- Carries the two valve rockers in a refrigerator's crankcase and holds down the valve bodies. Millimetres; x, y from the displacer rod's axis, z from the valve plate's top.
- Valves: inlet (17, 29.5), exhaust (−17, 20.5). Rims 26 across lie flush with z 0. At 15 bar gas lifts the inlet body by its rim, 800 N, and the exhaust body by its 14 nose, 230 N. Stems of 4 rise to z 26. The inlet stem's O-ring, 3.7 × 1.5, lies in a 6.4 recess in the top of its valve body, and the frame must keep it in.
- Rockers: 6.35 thick, 8 high, on 4 × 16 pins at x ±34, z 30, in line with their valves. They reach 40 inward and dip 4.5°.
- Plate threads: M4 at (35, 15) and (−35, 35).
- Room: x ±45, y 7 to 46. Above the rockers, bearings sweep x ±22.5.
- Exhaust gas rises from an 8 mm hole at (−17, 6).
- 500 a year.

One block does both jobs: its flat underside holds the valve bodies down, and two forks on top carry the rockers.

The block is 82 × 32 mm. It covers all but the last 1.5 mm of each rim, stays 2 mm clear at the front, and leaves nearly all of the exhaust hole open. It is 22 mm high, because the tip of a dipping rocker comes down to 23 mm. That height makes it stiff. With both gas forces, 1,030 N, taken midway between screws 73 mm apart, it bends with 19 N m, or about 8 MPa.

The forks start at x = 28 mm, outside the sweep of the bearings, and rise to 36 mm. Their 6.7 mm slots leave the rockers 0.35 mm of play. Cheeks of 4.65 mm hold the pins, pressed into 3.98 mm holes that are reamed in line. The stems pass through 4.5 mm holes, which leave 0.25 mm all round and still keep the inlet stem's O-ring in. The M4 screws have as much play in their own 4.5 mm holes, so the block could be fixed against a stem. Swing the rockers up, and centre the block with 0.2 mm shim round each stem while the screws are tightened. Push the shim in only 15 mm, to stay off the O-ring. An open valve's stem can still rub in its hole: its guide in the valve body is 4 mm long with 0.1 mm play, which lets it lean 0.65 mm at the block's top. Run a drive and look for wear there before the first series.

It is milled from 6061-T6. The stresses are low, the rockers turn on steel pins, and 500 a year need no tooling.

The part in CadQuery (millimetres):

```python
"""Rocker frame."""

import cadquery as cq

VESSEL_H = 420
PLATE_T = 36
CASE_Z = VESSEL_H + PLATE_T
INLET_AT, EXHAUST_AT, PIVOT_X = (17, 29.5), (-17, 20.5), 34
ROCKER_Z = 486
FRAME_W, FRAME_L, FRAME_Y, FRAME_T, FRAME_H, EAR_IN, EAR_W, EAR_GAP = 82, 32, 25, 22, 36, 28, 16, 6.7
FRAME_SCREWS = [(35, 15), (-35, 35)]
UP = (True, True, False)

frame = (
    cq.Workplane("XY", origin=(0, FRAME_Y, 0))
    .rect(FRAME_W, FRAME_L)
    .extrude(FRAME_T)
    .edges("|Z")
    .fillet(3)
)

for side, (_, y) in ((1, INLET_AT), (-1, EXHAUST_AT)):
    ear_at = cq.Workplane("XY", origin=(side * (FRAME_W / 2 + EAR_IN) / 2, y, FRAME_T))
    ear = ear_at.box(FRAME_W / 2 - EAR_IN, EAR_W, FRAME_H - FRAME_T, centered=UP)
    gap = ear_at.box(FRAME_W / 2 - EAR_IN, EAR_GAP, FRAME_H - FRAME_T, centered=UP)
    pivot = (
        cq.Workplane("XZ", origin=(side * PIVOT_X, y, ROCKER_Z - CASE_Z))
        .circle(1.99)
        .extrude(EAR_W, both=True)
    )
    frame = frame.union(ear.cut(gap).cut(pivot))

screws = (
    cq.Workplane("XY")
    .pushPoints([INLET_AT, EXHAUST_AT, *FRAME_SCREWS])
    .circle(2.25)
    .extrude(FRAME_H)
)

result = frame.cut(screws)
```
